A drone's battery pack must stay in through a crash, yet come out with one hand. This lid closes the pack's tray and has to hold the pack in the aircraft. From the middle of the pack's front lower edge, y rearward and z up, the tray is 22.2 × 55 mm with corners of 1.5 mm and 0.9 mm walls, and its rim is at z = 9.85. The aircraft's roof over the pack is at z = 11.1. It has an opening 4.8 mm wide whose rear edge is at y = 53.65. Behind the tail the tray offers a notch 12 mm wide, out to y = 58.5, with its floor at z = 8.0; the cell's top is at z = 7.9. In the middle of the tray's front wall sits a socket 7 mm wide, with its top at z = 9.8. A charging lamp sits at x = 0.2, y = 12.2 and must be seen. The pack is never opened. 200,000 lids a year.

I make lid and latch one ABS moulding, 0.95 mm thick and welded to the tray, with its top at z = 10.8.

Two slits of 0.5 mm free a tongue 11 mm wide, 1.3 mm thick and 17.5 mm long. On it stands a catch 4 mm wide and 0.85 mm high, which reaches 0.55 mm into the roof's opening. Its front is a ramp, so it clicks in by itself; its rear face is square, so a crash can't push it out over a slope. It has 0.35 mm of room behind it.

To free it, the thumb presses near the end, 16 mm from the root. With I = 11 × 1.3³/12 = 2.0 mm⁴ and 2,200 MPa, 0.55 mm at the catch takes about 2.7 N. The stress at the root is 2.7 × 16 × 0.65 / 2.0 = 14 MPa, modest for ABS. A small ridge tells the thumb where to press.

Short lips below the lid locate it in the tray for welding. An ultrasonic weld between two flat faces is weak and uneven, so the lid's underside has a pointed ridge, 0.25 mm high and 0.5 mm wide at its foot, in straight runs along the middle of the rim, to melt first. It stops on either side of the socket, whose top is only 0.05 mm below the lid, at the charging socket's opening in the tray's side, and short of the slits, where it would tie the tongue to the lid. Melted, it spreads over the rim as a film of at most 0.5 × 0.25 / 2 / 0.9 = 0.07 mm. That leaves 0.23 mm under the roof, and lifts the catch to 0.62 mm in its opening at most, which takes about 3.0 N and 16 MPa to free. A 1.2 mm hole shows the lamp.

The model, in CadQuery:

```python
"""Battery lid. The middle of the pack's front lower edge lies at (0, -20, 15) here."""

import cadquery as cq

WALL = 0.9  # of the shells and the battery tray
LID_WALL = 0.95
RIB = 0.9
GAP = 0.1  # between neighbouring mouldings
TAIL_Y = 35
CASE_HALF = 11.1
CASE_FRONT = -20
CASE_TOP = 25.8
LID_Z = CASE_TOP - LID_WALL
CELL_Y = 14
CHARGER_L = 13
CHARGER_Y = CASE_FRONT + WALL + 2 * GAP + CHARGER_L / 2
CHARGE_LAMP = (0.2, 4.6)
CONTACT_W = 7
USB_Y, USB_W = 0.5, 8.6  # the charging socket's opening in the tray's side, from CHARGER_Y
RIDGE_H, RIDGE_W = 0.25, 0.5  # of the ridge that melts first in welding
LATCH_ROOT, LATCH_END, LATCH_HALF, LATCH_T, LATCH_SLIT = 21, 38.5, 5.5, 1.3, 0.5  # the tongue that the thumb presses
LATCH_Y, LATCH_RAMP, LATCH_H, CATCH_HALF = 33.3, 2.6, 0.85, 2  # the catch on it
SIDES = (1, -1)


def block(x0, x1, y0, y1, z0, z1):
    x0, x1 = sorted((x0, x1))
    return cq.Workplane("XY", origin=(x0, y0, z0)).box(x1 - x0, y1 - y0, z1 - z0, centered=False)


def ridge(at):
    return [(at, LID_Z - RIDGE_H), (at + RIDGE_W / 2, LID_Z), (at - RIDGE_W / 2, LID_Z)]


lip, tab = LID_Z - 0.8, LATCH_END - 1.2
lid = block(-CASE_HALF, CASE_HALF, CASE_FRONT, TAIL_Y, LID_Z, CASE_TOP).edges("|Z").fillet(1.5)

for side in SIDES:  # the lips that locate it
    outer = CASE_HALF - WALL - 0.05
    for y0, y1 in ((CHARGER_Y + 7, CHARGER_Y + 13), (CELL_Y - 3, CELL_Y + 3), (TAIL_Y - 7.5, TAIL_Y - 1.5)):
        lid = lid.union(block(side * (outer - RIB), side * outer, y0, y1, lip, LID_Z))
    front = CASE_FRONT + WALL + 0.05
    lid = lid.union(block(side * (CONTACT_W / 2 + 1), side * (CASE_HALF - 2), front, front + RIB, lip, LID_Z))
    lid = lid.cut(block(side * LATCH_HALF, side * (LATCH_HALF + LATCH_SLIT), LATCH_ROOT, TAIL_Y, LID_Z, CASE_TOP))

for side, front in ((1, CHARGER_Y + USB_Y + USB_W / 2 + 0.5), (-1, CASE_FRONT + 2)):  # along the middle of the rim, clear of both sockets and the slits
    lid = lid.union(
        cq.Workplane("XZ", origin=(0, TAIL_Y - 2, 0))
        .polyline(ridge(side * (CASE_HALF - WALL / 2)))
        .close()
        .extrude(TAIL_Y - 2 - front)
    )
    for y, x in ((CASE_FRONT + WALL / 2, CONTACT_W / 2 + 0.5), (TAIL_Y - WALL / 2, LATCH_HALF + LATCH_SLIT + 0.5)):
        x0, x1 = sorted((side * x, side * (CASE_HALF - 2)))
        lid = lid.union(cq.Workplane("YZ", origin=(x0, 0, 0)).polyline(ridge(y)).close().extrude(x1 - x0))

tongue = block(-LATCH_HALF, LATCH_HALF, LATCH_ROOT - 3, LATCH_END, CASE_TOP - LATCH_T, CASE_TOP)
lid = lid.union(tongue.edges("|Z").fillet(0.8))
lid = lid.union(block(1 - LATCH_HALF, LATCH_HALF - 1, tab, tab + RIB, CASE_TOP, CASE_TOP + 0.5))
catch = [(LATCH_Y - LATCH_RAMP, CASE_TOP), (LATCH_Y, CASE_TOP), (LATCH_Y, CASE_TOP + LATCH_H), (LATCH_Y - 0.7, CASE_TOP + LATCH_H)]
lid = lid.union(cq.Workplane("YZ").polyline(catch).close().extrude(CATCH_HALF, both=True))

lid = lid.cut(
    cq.Workplane("XY", origin=(CHARGE_LAMP[0], CHARGER_Y + CHARGE_LAMP[1], LID_Z))
    .circle(1.2 / 2)
    .extrude(LID_WALL)
)

result = lid
```
